The plastic hood of a robot arm has a slot so that it can be lifted past a cable swivel, and this part fills the slot while staying behind on the arm. Datum: the swivel's axis at the hood's top surface, x forward. The slot is 60 mm wide with 6 mm corners at its front end, x 60, and runs back over the rear edge, which has a 10 mm outer radius, then down a wall that goes from x −72 to x −79 at the rim, 232 mm below. Those are the wall's places at its middle: it is flat for 40 mm across, then curves forward, and at the slot's edges it lies 0.9 mm further forward. The hood is 3 mm thick. The swivel is 47 mm across, and two M5 supports end 3 mm below the surface at x ±45, for screws with 6.5 mm shoulders. It should look like part of the hood; 300 a year.

The slot runs across the top and down the back, so one strip with a single bend can fill it. At 59 mm wide it has 0.5 mm of play each side, and its front corners of 5.5 mm keep the same gap.

To lie flush it copies the hood's section, taken at the slot's edges. It is 3 mm thick, its outer bend radius is 10 mm and its rear leg leans 1.7°. The bend's inner radius is 7 mm, more than twice the thickness, which 5052-H32 takes without cracking.

The rear leg is flat, but the hood's wall has begun to curve at the slot's edges. A section taken at the middle would stand 0.9 mm proud there, so the bend and rear leg lie 0.9 mm further forward, at x −71.2 at the top and x −78.1 at the rim. The rubber trim round the hood's rim, which also grips the foot of this leg, has to give by the same 0.9 mm at the middle.

A 49 mm hole clears the turning swivel by 1 mm and leaves 5 mm of metal at each side. Two 7.5 mm holes at x ±45 take the shouldered screws, so the strip stays on its supports when the hood goes.

Aluminium sheet is laser-cut, folded and painted to match. A formed plastic strip this narrow would be floppy beside the large hole.

The model, in build123d:

```python
"""Cover strip. Closes the slot in the cover (the hood), and stays on its two supports when the cover is lifted.

X and Y start at the swivel's axis; Z counts from the robot's floor, so the hood's top surface is at z = 636.
"""

import math
from build123d import *

CUT = Mode.SUBTRACT
CENTRE = [(0, 0)]


def lean(height, angle):
    return height * math.tan(math.radians(angle))


REAR_R = 55
REAR_AT = (-20, 20)
COVER_Z0, COVER_Z1, COVER_OUT, COVER_T, COVER_DRAFT, COVER_EDGE = 404, 636, 4, 3, 1.7, 10
SLOT_X, SLOT_W, SLOT_R, STRIP_GAP = 60, 60, 6, 0.5  # the cover lifts off past elbow and conduit by a slot, which a strip closes
STRIP_IN = 0.9  # how much further forward the cover's rear wall lies at the slot's edges than at its middle
SERVICE_Z = 609
SERVICE_T = 4
SERVICE_TOP = SERVICE_Z + SERVICE_T
STRIP_BOLTS = [(45, 0), (-45, 0)]
COVER_SCREW_HOLE = 7.5
SLEEVE_Z = 645
HOUSING_MOUTH = 49


def rounds(d, z0, z1, at=CENTRE, mode=Mode.ADD):
    with Locations(*[(x, y, (z0 + z1) / 2) for x, y in at]):
        Cylinder(d / 2, abs(z1 - z0), mode=mode)


def bent_strip(points, width, plane, thickness, radius=None):
    """Sheet bent along a middle line; the inner radius is one thickness if none is given."""
    with BuildSketch(plane, mode=Mode.PRIVATE) as s:
        with BuildLine():
            FilletPolyline(*points, radius=(radius or thickness) + thickness / 2)
        trace(line_width=thickness)
    extrude(s.sketch, width / 2, both=True)


def strip_line():
    """The middle of the cover's wall as it lies at the slot's edges, from the slot's end over the rear edge down to the rim."""
    x, z = REAR_AT[0] - REAR_R - COVER_OUT + STRIP_IN + COVER_T / 2, COVER_Z1 - COVER_T / 2
    return [(SLOT_X - STRIP_GAP, z), (x + lean(z - COVER_Z0, COVER_DRAFT), z), (x, COVER_Z0)]


with BuildPart() as p:
    bent_strip(strip_line(), SLOT_W - 2 * STRIP_GAP, Plane.XZ, COVER_T, COVER_EDGE - COVER_T)
    fillet(p.edges().filter_by(Axis.Z).group_by(Axis.X)[-1], SLOT_R - STRIP_GAP)
    rounds(HOUSING_MOUTH, SERVICE_TOP, SLEEVE_Z, mode=CUT)
    rounds(COVER_SCREW_HOLE, SERVICE_TOP, SLEEVE_Z, STRIP_BOLTS, CUT)

result = p.part
```
